Each slot of a motor stator is lined with insulating film, and this piece closes the lined slot toward the bore, between the wires and the steel tooth tips. The stack is 100 mm long and the liner stands out 3 mm at each end. Seen from the motor's axis, the liner's legs begin at 36 mm radius, 2.4 mm apart, and spread by 10 degrees in all; the slot's mouth below them is 1.6 mm wide. The piece is pushed in lengthwise behind the coil, and resin then fills the gaps. The winding runs from a 560 V link and may reach 130 °C. A motor has 36 slots, which makes 108,000 pieces a year.

The section is the same from end to end, so I cut the wedge from polyester U profile. It is 106 mm long, as long as the liner, so the wires stay covered where they leave the steel.

A flat strip would close the mouth but leave a short path along its edges from copper to tooth. The U's legs run up inside the liner to 40.5 mm radius. A leakage current has to come back down between wedge and liner to 36 mm, a path of 4.5 mm.

The wall is 0.5 mm, which takes little room from the copper. The nose is round and wider than the 1.6 mm mouth, so the wedge can't drop into the bore. It has 0.04 mm of play to the liner for sliding in.

CAD program (CadQuery, mm):

```python
"""Slot wedge."""

import math
import cadquery as cq

SHEET_T, SHEETS = 0.5, 200
STACK = SHEET_T * SHEETS
SLOTS = 36
SLOT_ANGLE = 360 / SLOTS
TOOTH_W = 3.3
SLOT_FROM = 36
LINER_T, LINER_CUFF, LINER_PLAY = 0.25, 3, 0.04  # liner in slot and wedge in liner slide with that play, which the resin fills
WEDGE_T, WEDGE_LAP = 0.5, 4.5  # the wedge is a U: its legs lap the liner's so far, which is the creepage to the tooth tips


def tan(angle):
    return math.tan(math.radians(angle))


def polar(radius, angle):
    return radius * math.cos(math.radians(angle)), radius * math.sin(math.radians(angle))


LINED = LINER_PLAY + LINER_T
WEDGE_R = (SLOT_FROM * math.sin(math.radians(SLOT_ANGLE / 2)) - TOOTH_W / 2 - LINED) / (1 - math.sin(math.radians(SLOT_ANGLE / 2)))  # its nose touches both legs of the liner


def slot_side(x, inset=0):
    """Half the width of the slot on +x; the teeth between slots are parallel."""
    return x * tan(SLOT_ANGLE / 2) - (TOOTH_W / 2 + inset) / math.cos(math.radians(SLOT_ANGLE / 2))


def wedge_shape(end, inset=0):
    """The lined slot from a round nose at the tooth tips to end."""
    x, y = polar(WEDGE_R - inset, 90 + SLOT_ANGLE / 2)
    x, side = SLOT_FROM + WEDGE_R + x, slot_side(end, LINED + inset)
    return (
        cq.Workplane("XY")
        .moveTo(x, -y)
        .lineTo(end, -side)
        .lineTo(end, side)
        .lineTo(x, y)
        .threePointArc((SLOT_FROM + inset, 0), (x, -y))
        .close()
    )


length = STACK + 2 * LINER_CUFF
wedge = (
    wedge_shape(SLOT_FROM + WEDGE_LAP, LINER_PLAY)
    .extrude(length)
    .cut(wedge_shape(SLOT_FROM + WEDGE_LAP + 1, LINER_PLAY + WEDGE_T).extrude(length))
)

result = wedge
```
